Fitters want to see the indicator lights of the motor controllers without opening our firefighting robot, so each sloping side of its deck has an opening that needs a pane. The deck is 2 mm painted aluminium. From the opening's lower front corner, its other corners are at (166, 0), (154, 78) and (−18, 78) mm, all rounded by 6 mm. The sheet round it stays flat for at least 16 mm. Spray water hits the outside, and the deck is cooled by water when the robot stands near a fire. Nothing loads the pane but the odd hand or hose. 120 a year.

I put the pane behind the opening and glue it to the inside of the deck. A knock from outside then meets the aluminium edge first, and no screw holes need sealing.

The pane follows the opening with 10 to 14 mm of overlap all round, which is the width of the glue seam and stays within the 16 mm of flat sheet. That makes it 190 mm long at the bottom, 196 mm at the top and 102 mm high. Its corners are rounded by 8 mm so that they don't start cracks.

Smoked acrylic, 3 mm thick, is clear enough for indicator lights, and a laser cuts it with a clean edge and no tooling. Glass would bear more heat but could shatter from a knock. The price is that acrylic softens at around 100 °C, so the pane relies on the cooling water.

CAD program (FreeCAD, mm):

```python
"""Deck window. The opening's lower front corner lies at (390, 50); x runs to the rear, y up the slope."""

import FreeCAD as App
import Part
from FreeCAD import Vector

WINDOW = [(390, 50), (556, 50), (544, 128), (372, 128)]  # x, and the way up the slope

points = [Vector(x + 12 * a, up + 12 * b, 0) for (x, up), (a, b) in zip(WINDOW, ((-1, -1), (1, -1), (1, 1), (-1, 1)))]
window = Part.Face(Part.makePolygon(points + points[:1])).extrude(Vector(0, 0, 3))
window = window.makeFillet(8, [e for e in window.Edges if e.BoundBox.ZLength > 1])

result = window
Part.show(result)
```
